Behind an inspection crawler, the box that takes the supply cable hangs on a bracket that swings 15° up and down. This part joins the bracket's two side plates and carries the box. Measure back from the swing axis and across from the inner plate's inside face. The plates' inside faces are 47.5 mm apart, and each has two M4 screws 50.5 mm back, 8.5 mm above and below the axis. The body's round end needs 34 mm of radius. Beside the outer plate, with a 0.5 mm gap, swings a 4.5 mm lug of 46.5 mm radius; a lock screw presses it inward and the part must back it up. The box's flat front is 56 mm back. Its M5 knob, 24 mm across and 3 mm up, reaches 8 mm in, and a 4 mm dowel sits 37 mm across, level with the axis. The cable pulls 100 N straight back, 35 mm outside the inner plate.

The cable pulls well to one side of the knob, so the box tries to lever itself off. About its far edge, 18 mm beyond the knob, 100 N × 77 / 18 puts some 430 N on the M5 thread. Aluminium 6061-T6 holds that in 8 mm of engagement, and the dowel stops the box from turning on its knob.

The bar is a milled block, 47.5 mm long and 42 mm high, from 36 to 56 mm behind the axis. That leaves 2 mm to the body's round end. The side plates' screws go into M4 threads in its ends.

Both ends are cut back 5 mm as far as 47 mm from the axis. At the outer end the lug swings in this step with 0.5 mm to spare at its rim, and the locking screw presses it against the step's face. The heels behind, 9 mm thick, carry the plates. The top is 4 mm lower over the inner part of the length.

CAD program (build123d, mm):

```python
"""Umbilical bar. The swing axis runs along x at y = 0, z = 35; back is toward -y, and the inner plate's inside face lies at x = 48."""

import math
from build123d import *

X = Vector(1, 0, 0)
Y = Vector(0, 1, 0)
CUT = Mode.SUBTRACT
PITCH = {2: 0.4, 2.5: 0.45, 3: 0.5, 4: 0.7, 5: 0.8, 6: 1, 7: 0.5, 8: 1.25, 12: 1, 16: 1.5}  # ISO metric; M7, M12 and M16 are fine
PRESS = -0.02
WHEEL_D = 70
AXLE_Z = WHEEL_D / 2
POD_IN = 26
POD_OUT = 95
POD_TOP = 81
MOUNT_FACE = 48.5  # the inner face of the body between the plates lies at this x
CHEEK_R = 21
CHEEK_GAP = 0.5
BAR_Y = (-56, -34)
BAR_X = (POD_IN - CHEEK_GAP, POD_OUT + CHEEK_GAP)
CHEEK_SCREWS, LOCK_R = [(-50.5, AXLE_Z + s * 8.5) for s in (-1, 1)], 41
LUG_R = 46.5
LUG_T = 4.5
MOUNT_KNOB = (-72, 38)
MOUNT_DOWEL = (-85, 35)


def at_y(y):
    """Sketch in x and z; it is extruded toward -y."""
    return Plane.XZ.offset(-y)


def seat(point, way, across=None):
    """A place at a point, with its z along way."""
    return Plane(origin=point, x_dir=across, z_dir=way).location


def on_x(x, points):
    return [(x, y, z) for y, z in points]


def rect(u0, u1, v0, v1, r=0, mode=Mode.ADD):
    with Locations(((u0 + u1) / 2, (v0 + v1) / 2)):
        RectangleRounded(abs(u1 - u0), abs(v1 - v0), r, mode=mode) if r else Rectangle(abs(u1 - u0), abs(v1 - v0), mode=mode)


def poly(points, mode=Mode.ADD):
    area = sum(a[0] * b[1] - b[0] * a[1] for a, b in zip(points, [*points[1:], points[0]]))
    Polygon(*(points if area > 0 else points[::-1]), align=None, mode=mode)


def round_corners(sketch, r, hollow=False):
    """Rounds all the sharp corners of a sketch that stand out, or all the hollow ones."""
    found = []
    for face in sketch.faces():
        for corner in face.vertices():
            p = Vector(corner)
            ways = [e % t * s for e in face.edges() for t, s in ((0, 1), (1, -1)) if (e @ t - p).length < 1e-4]
            between = ways[0] + ways[1]
            if between.length > 0.05 and face.is_inside(p + between.normalized() * 0.05) != hollow:
                found.append(corner)
    fillet(found, r)


def block(x0, x1, y0, y1, z0, z1, mode=Mode.ADD):
    with Locations(((x0 + x1) / 2, (y0 + y1) / 2, (z0 + z1) / 2)):
        Box(abs(x1 - x0), abs(y1 - y0), abs(z1 - z0), mode=mode)


def turned(*profile):
    """A body of revolution about z from its (radius, z) outline."""
    with BuildPart() as body:
        with BuildSketch(Plane.XZ):
            poly(profile)
        revolve(axis=Axis.Z)
    return body.part


def holes(points, way, *steps, lead=0.0, point=False):
    """Stepped holes, each step a diameter and the depth it reaches, with a lead-in and the drill's point if wanted."""
    r = steps[0][0] / 2
    profile, depth = [(0, 0), (r + lead, 0)] if lead else [(0, 0)], lead
    for d, reach in steps:
        profile += [(d / 2, depth), (d / 2, reach)]
        depth = reach
    profile.append((0, depth + point * steps[-1][0] / 2 / math.tan(math.radians(59))))
    with Locations(*[seat(p, way) for p in points]):
        add(turned(*profile), mode=CUT)


def tapped(points, way, d, depth, through=False):
    """Threads; a blind one has its core hole drilled three pitches deeper."""
    if through:
        holes(points, way, (d, depth))
    else:
        holes(points, way, (d, depth), (round((d - PITCH[d]) * 20) / 20, depth + 3 * PITCH[d]), point=True)


def bar_ends(x0, x1, play=0.0):
    """Both ends of the bar: a heel for the side plate, and a step, which at the outer end takes the lug. Without play, the lug lies on it when it is locked."""
    for x, way in ((x0, X), (x1, -X)):
        tapped(on_x(x, CHEEK_SCREWS), way, 4, 10.5)
        block(x, x + (CHEEK_GAP + LUG_T + play) * way.X, -LUG_R - 0.5, 0, 0, POD_TOP, CUT)


MOUNT_X = (MOUNT_FACE - CHEEK_GAP, BAR_X[1])

with BuildPart() as bar:
    with BuildSketch(at_y(5 - LOCK_R)) as outline:
        rect(*MOUNT_X, AXLE_Z - CHEEK_R, AXLE_Z + CHEEK_R)
        poly([(MOUNT_X[0] - 1, 52), (MOUNT_X[1] - 16, 52), (MOUNT_X[1] - 8, 58), (MOUNT_X[0] - 1, 58)], CUT)
        round_corners(outline, 5.2, hollow=True)
    extrude(amount=5 - LOCK_R - BAR_Y[0])
    bar_ends(*MOUNT_X)
    tapped([(-MOUNT_KNOB[0], BAR_Y[0], MOUNT_KNOB[1])], Y, 5, 12)
    holes([(-MOUNT_DOWEL[0], BAR_Y[0], MOUNT_DOWEL[1])], Y, (4 + PRESS, 7), point=True)

result = bar.part
```
